Needed: the bar that lies across a battery's lid and holds it down, 30,000 a year. Datum is the lid's top, at the middle of its width; y runs across.

The lid is flat, with edges at y ±86.5. Threaded rods, 11 mm over the crests, stand at y ±100. They thicken to 12 mm lower down, where the bar should come to rest when there is no battery. On the highest lid the rods end 29 mm above the datum.

A knob on each rod presses down with 200 N for years, and with 500 N from a strong hand. Its hub is 18.5 mm across, its 34 mm grip starts 14 mm above the hub's face, and it needs 13 mm of thread.

The bar must also keep the lid from shifting across. Owners fit it by feel, from above. It must not conduct, and it meets acid and salt water.

The rods pull 13.5 mm outside the lid's edges, so the span is bent by 200 × 13.5 = 2,700 N mm for as long as the battery is in. Glass-filled PP, injection moulded, stands that and does not conduct.

The span is a 12 x 4.5 mm strip with a spine 10.5 mm high, stressed to about 13 MPa. At each end the spine slopes down to clear the knob. Its toe widens and sweeps with a 12 mm radius into a ring round the hole, since stress peaks there, at an estimated 18 to 29 MPa still to be tested. The toe is cored from below to avoid a thick lump.

The ring puts the hub 7 mm above the lid, leaving 22 mm of rod for the knob. The holes are 11.6 mm, so they pass the thread and stop on the shank; a 45 degree funnel finds the rod's tip.

Lips 16 mm deep hang 1 mm outside the lid's edges. Four gussets brace each lip, the middle two passing either side of the rod.

The model, in CadQuery:

```python
"""Clamp bar. The face that lies on the battery's lid is z = 0."""

from math import radians, tan
import cadquery as cq

edge_r = 0.8
root_r = 0.8
draft = 1
rod_y = 100
bar_t, span_w, blend_r = 4.5, 12, 14
pad_l, pad_y0, pad_y1, pad_r0, pad_r1 = 83, 83, 110, 7, 3
spine_t, spine_h, spine_top_y, spine_foot_y = 4.5, 10.5, 77, 87
toe_w, toe_r = 10, 12  # the spine's ramp widens and sweeps into the ring, where the bar is bent most
flute_w, flute_h, flutes = 2.5, 4, ((72, 87), (91, 96))  # core the toe from below, from y to y on both sides of the lip
ring_d, ring_h = 19.5, 2.5
hole_d, funnel = 11.6, 1.5  # a funnel under each hole finds the rod's tip
lip_l, lip_y, lip_t, lip_h = 79, 87.5, 3, 16
gusset_t, gusset_y = 2.5, 98
gusset_x = 12


def slope(angle):
    return tan(radians(angle))


def spine():
    """Runs from ring to ring."""
    ring_z, top, end_y = bar_t + ring_h, bar_t + spine_h, rod_y - hole_d / 2
    side = [(toe_w / 2, -end_y), (spine_t / 2, -spine_top_y), (spine_t / 2, spine_top_y), (toe_w / 2, end_y)]
    plan = (
        cq.Sketch()
        .polygon([*side, *[(-x, -y) for x, y in side], side[0]])
        .vertices(">>Y[1] or <<Y[1]")
        .fillet(toe_r)
        .reset()
    )
    ramp = (
        cq.Sketch()
        .polygon([(spine_top_y, top), (spine_foot_y, ring_z), (rod_y, ring_z), (rod_y, top), (spine_top_y, top)])
        .vertices(">>X[1]")
        .fillet(toe_r)
        .reset()
    )
    ramps = cq.Workplane("YZ").placeSketch(ramp).extrude(toe_w, both=True).mirror("XZ", union=True)
    return cq.Workplane("XY", origin=(0, 0, bar_t)).placeSketch(plan).extrude(spine_h, taper=draft).cut(ramps)


def bar_holes():
    """All that the pins under the bar form."""
    top, r = bar_t + ring_h, hole_d / 2
    room = (
        cq.Workplane("XZ", origin=(0, rod_y, 0))
        .polyline([(0, 0), (r + funnel, 0), (r, funnel), (r - (top - funnel) * slope(draft), top), (0, top)])
        .close()
        .revolve(360, (0, 0, 0), (0, 1, 0))
        .mirror("XZ", union=True)
    )
    for start, end in flutes:
        room = room.union(
            cq.Workplane("XY")
            .rarray(1, start + end, 1, 2)
            .slot2D(end - start, flute_w, 90)
            .extrude(flute_h, taper=draft)
        )
    return room


def lip():
    """Hangs beside the lid's edge, braced by four gussets."""
    lean = lip_h * slope(draft)
    part = (
        cq.Workplane("XY", origin=(0, lip_y, 0))
        .rect(lip_l, lip_t, centered=(True, False))
        .extrude(-lip_h, taper=draft)
    )
    end_x = (lip_l - gusset_t) / 2
    for x in (-end_x, -gusset_x, gusset_x, end_x):
        part = part.union(
            cq.Workplane("XY", origin=(x, lip_y, 0))
            .rect(gusset_t, gusset_y - lip_y, centered=(True, False))
            .workplane(offset=-lip_h)
            .center(0, lean)
            .rect(gusset_t - 2 * lean, lip_t - 2 * lean, centered=(True, False))
            .loft()
        )
    return part


side = [
    (pad_l / 2, -pad_y1),
    (pad_l / 2, -pad_y0),
    (span_w / 2, -pad_y0),
    (span_w / 2, pad_y0),
    (pad_l / 2, pad_y0),
    (pad_l / 2, pad_y1),
]
plan = (
    cq.Sketch()
    .polygon([*side, *[(-x, -y) for x, y in side], side[0]])
    .vertices(">>X[1] or <<X[1]")
    .fillet(blend_r)
    .reset()
    .vertices("(>X or <X) exc (>Y or <Y)")
    .fillet(pad_r0)
    .reset()
    .vertices(">Y or <Y")
    .fillet(pad_r1)
    .reset()
)


def at_spine_root(edge):
    c = edge.Center()
    return abs(c.z - bar_t) < 0.01 and 1 < abs(c.x) < toe_w / 2 and abs(c.y) < rod_y


bar = (
    cq.Workplane("XY")
    .placeSketch(plan)
    .extrude(bar_t, taper=draft)
    .faces(">Z")
    .edges()
    .fillet(edge_r)
    .union(spine())
    .edges()
    .filter(at_spine_root)
    .fillet(root_r)
)
rings = (
    cq.Workplane("XY", origin=(0, 0, bar_t / 2))
    .rarray(1, 2 * rod_y, 1, 2)
    .circle(ring_d / 2)
    .extrude(bar_t / 2 + ring_h, taper=draft)
)

result = (
    bar.union(rings)
    .union(lip())
    .union(lip().rotate((0, 0, 0), (0, 0, 1), 180))
    .cut(bar_holes())
)
```
